Design the spindle of a hand-turned dividing head: 600 a year. It carries the chuck, passes 55 mm bar and is locked against 200 N m. Sizes are in mm from its front thrust shoulder.

- **Housing:** 140 bore; thrust face 175.5 across; oil enters 34 behind.
- **Index plate:** 92 bore, bears on the journal's end 43.5 behind, out to 138 across; six M8 screws and, midway between two pairs, two 8 mm dowels, all on a 112 circle. A plunger holds it at 85 radius; steps must be equal within 30 seconds of arc.
- **Rear cover:** meets the end 60.1 behind; three M5 on 81.
- **Degree ring:** 176 bore, stopped 9 in front.
- **Chuck:** 210 across, back face 22 in front, recess 165 × 5, three M10 on 190.
- **Brake shoe:** 22 round, 26 behind, pressing inward with 6.5 kN. Its nose reaches 63 radius; its 20° ramp, 25 behind there, pushes rearward.

Index error and locking decide this part. It is turned from 42CrMo4 bar bought toughened, so no hardening follows to warp it, and then ground. At 600 a year forging dies wouldn't pay.

The journal is 139.99 mm across, with 0.01 mm of play. The tail is 91.997 mm: its 0.003 mm of play in the plate costs 0.003 / 85 × 206,265 = 7 of the 30 seconds. The dowel holes are 8.1 mm, so that the tail alone centres the plate.

The brake runs in a track with a 20 degree ramp. The shoe's push there also draws the shoulder against the housing, which adds friction at a large radius. The track's floor is at 62 mm radius, 1 mm clear of the nose, so only the ramp touches. Between floor and bore 30.5 mm of steel remains.

The bore is 63 mm for the 55 mm bar. The chuck spigot is 4.5 mm high in its 5 mm recess, so the flange's face seats first.

CAD program (build123d, mm):

```python
"""Spindle. The brake shoe wedges on the ramp of a track in the journal and draws the shoulder against the housing."""

from math import radians, tan
from build123d import *

BORE = 63
GROUND_FIT = 0.02
RING_FIT = 0.08
JOURNAL_FIT = 0.01
PLATE_FIT = 0.003  # the spindle's tail is ground to suit its own master plate, in one holding with the journal
PITCH = {3: 0.5, 5: 0.8, 6: 1, 8: 1.25, 10: 1.5, 12: 1.75, 24: 1.5}  # M24 is a fine thread
DRUM_H = 71
JOURNAL_D = 140
THRUST_Z = 32
LIP_H = 5
OILER_Z = 42
THRUST_FRONT = DRUM_H + LIP_H
FLANGE_T, SEAT_D, SEAT_H, SPIGOT_H, TAIL_D, OIL_GROOVE, OIL_GROOVE_DEPTH = 13, 176, 9, 4.5, 92, 2, 1
PLATE_T = 14
PLATE_PCD = 112
PLATE_TAP = 12.5
PLATE_SEAT_H = 0.5
DOWEL_HOLE = 13
DOWEL_ANGLE = 90
DOWEL_SLIP = 8.1
MASK_T = 2
MASK_PLAY = 0.1
RETAINER_PCD = 81
RETAINER_TAP = 10
JOURNAL_L, SPINDLE_FACE = THRUST_FRONT - THRUST_Z - PLATE_SEAT_H, SEAT_H + FLANGE_T
TAIL_L = PLATE_SEAT_H + PLATE_T + MASK_T + MASK_PLAY
PLUNGER_ANGLE = 205
BRAKE_Z = 50
SHOE_D = 22
SHOE_BITE = 7
TRACK_DEPTH = 8
RAMP = 20
RAMP_AT = 1
CHUCK_D = 210
BOLT_PCD = 190
BOLT_ANGLE = 60
REGISTER_D = 165
HIGH = (Align.CENTER, Align.CENTER, Align.MAX)


def slope(angle):
    return tan(radians(angle))


def chamfered(points):
    """The corners (r, z) of a turned section; a third number is a chamfer."""
    corners = []
    for before, (r, z, *size), after in zip(points[-1:] + points, points, points[1:] + points[:1]):
        for other in (before, after) if size else ():
            corners.append(tuple(Vector(r, z) + Vector(other[0] - r, other[1] - z).normalized() * size[0])[:2])
        corners += [] if size else [(r, z)]
    return corners


def turned(points):
    with BuildPart() as body:
        with BuildSketch(Plane.XZ):
            Polygon(*chamfered(points), align=None)
        revolve()
    return body.part


def blind_hole(d, depth):
    Cylinder(d / 2, depth, align=HIGH, mode=Mode.SUBTRACT)


def tapped_hole(size, depth):
    blind_hole(size, depth)
    blind_hole(size - PITCH[size], depth + 3 * PITCH[size])


SPINDLE = [
    (BORE / 2, -JOURNAL_L - TAIL_L, 1), ((TAIL_D - PLATE_FIT) / 2, -JOURNAL_L - TAIL_L, 0.5), ((TAIL_D - PLATE_FIT) / 2, -JOURNAL_L),
    ((JOURNAL_D - JOURNAL_FIT) / 2, -JOURNAL_L, 1), ((JOURNAL_D - JOURNAL_FIT) / 2, 0), ((SEAT_D - RING_FIT) / 2, 0, 0.5), ((SEAT_D - RING_FIT) / 2, SEAT_H),
    (CHUCK_D / 2, SEAT_H, 0.5), (CHUCK_D / 2, SPINDLE_FACE, 0.5), ((REGISTER_D - GROUND_FIT) / 2, SPINDLE_FACE),
    ((REGISTER_D - GROUND_FIT) / 2, SPINDLE_FACE + SPIGOT_H, 1), (BORE / 2, SPINDLE_FACE + SPIGOT_H, 0.5),
]
TRACK_FRONT = BRAKE_Z - THRUST_FRONT + SHOE_D / 2 + 0.5
TRACK_RAMP = [(JOURNAL_D / 2 - depth, BRAKE_Z - THRUST_FRONT + RAMP_AT + (depth - SHOE_BITE) * slope(RAMP)) for depth in (-1, TRACK_DEPTH)]

with BuildPart() as spindle:
    add(turned(SPINDLE))
    with BuildSketch(Plane.XZ):
        Polygon(*TRACK_RAMP[::-1], *[(r, TRACK_FRONT) for r, _ in TRACK_RAMP], align=None)
        with Locations((JOURNAL_D / 2, OILER_Z - THRUST_FRONT)):
            Rectangle(2 * OIL_GROOVE_DEPTH, OIL_GROOVE)
    revolve(mode=Mode.SUBTRACT)
    with Locations((0, 0, SPINDLE_FACE)), PolarLocations(BOLT_PCD / 2, 3, BOLT_ANGLE):
        blind_hole(10, FLANGE_T)
    with Locations(Plane.XY.offset(-JOURNAL_L).reverse()):
        with PolarLocations(PLATE_PCD / 2, 6, -PLUNGER_ANGLE):
            tapped_hole(8, PLATE_TAP)
        with PolarLocations(PLATE_PCD / 2, 2, -PLUNGER_ANGLE - DOWEL_ANGLE):
            blind_hole(DOWEL_SLIP, DOWEL_HOLE)
        with Locations((0, 0, TAIL_L)), PolarLocations(RETAINER_PCD / 2, 3):
            tapped_hole(5, RETAINER_TAP)

result = spindle.part
```
